- Job: one of two facing supports that carry a drone's battery pack along its long sides.
- Datum: middle of the support's outer side, at the level of the tubes it rests on. x runs along it, y inward, z up.
- Below: three 20 mm tubes cross at x = -103.5, 0 and 103.5, each with an M4 thread at y = 17.
- Between the two supports: two 10 mm rods at x = ±127, z = 23, with M5 threads in their ends. They set the outer sides 175 mm apart.
- Pack: 240 × 165 mm, 13 kg, flat underneath. It must sit level and be held sideways.
- Load: 150 N per support when the rotors pull at their peak.
- A 28 mm upright may stand at x = 103.5, its surface 2 mm outside the outer side. The tube that crosses there is then welded to it.
- Outdoors, wet.
- 120 a year.

The pack needs a floor and a side wall, and an angle section gives both. I saw it from 30 × 30 × 3 mm 6061 angle, so the only work left is cutting, drilling in a jig and filing one short chamfer.

It is 270 mm long, which leaves 8 mm beyond the centre of each rod hole. The wall is 3 mm thick, so two supports 175 mm apart leave 169 mm for the 165 mm pack.

Three M4 holes at y = 17 meet the tubes. They are countersunk to 9 mm, because a raised head would lift the pack. The countersink is about 2.2 mm deep and leaves 0.8 mm of straight hole under it. The two rod holes are 5.5 mm, at z = 23 in the wall.

Where the upright stands, a 3 mm fillet weld between it and the tube reaches 1 mm under the support's outer edge, and a square edge would rest on the weld instead of the tube. So the lower outer edge has a 3 mm chamfer, 30 mm long, centred on x = 103.5, which clears the weld by 1.4 mm.

With tubes every 103.5 mm, 150 N barely bends the section. The metal stays bare, as 6061 stands rain.

CAD program (FreeCAD, mm):

```python
"""Tray angle."""

import FreeCAD as App
import Part
from FreeCAD import Vector

CLEAR = {3: 3.4, 4: 4.5, 5: 5.5, 6: 6.6, 8: 8.5}
SUNK_HEAD = 2.24  # an ISO 10642 head, in thread diameters
CAGE = 207  # twice the spacing of the tubes below
TRAY_L = 270
ANGLE = 30
ANGLE_T = 3
ANGLE_HOLE = 17
ROD_X = 127
ROD_Z = 23
WELD_CHAMFER = 3
WELD_CHAMFER_L = 30


def prism(points, x, length):
    """Extrude a (y, z) profile along x, centred on x."""
    corners = [Vector(x - length / 2, y, z) for y, z in points]
    face = Part.Face(Part.makePolygon(corners + corners[:1]))
    return face.extrude(Vector(length, 0, 0))


TRAY_HOLES = [Vector(k * CAGE / 2, ANGLE_HOLE, ANGLE_T) for k in (-1, 0, 1)]
ROD_HOLES = [Vector(-ROD_X, 0, ROD_Z), Vector(ROD_X, 0, ROD_Z)]

angle = prism(
    [(0, 0), (ANGLE, 0), (ANGLE, ANGLE_T), (ANGLE_T, ANGLE_T), (ANGLE_T, ANGLE), (0, ANGLE)],
    0,
    TRAY_L,
)
# clears the weld between tube and upright
angle = angle.cut(prism([(0, 0), (WELD_CHAMFER, 0), (0, WELD_CHAMFER)], CAGE / 2, WELD_CHAMFER_L))

for p in ROD_HOLES:
    angle = angle.cut(Part.makeCylinder(CLEAR[5] / 2, ANGLE_T, p, Vector(0, 1, 0)))

hole_r = CLEAR[4] / 2
sink_r = 2 * SUNK_HEAD
down = Vector(0, 0, -1)
for p in TRAY_HOLES:  # the pack lies flat on the angle
    angle = angle.cut(Part.makeCylinder(hole_r, ANGLE_T, p, down))
    angle = angle.cut(Part.makeCone(sink_r, hole_r, sink_r - hole_r, p, down))

result = angle
Part.show(result)
```
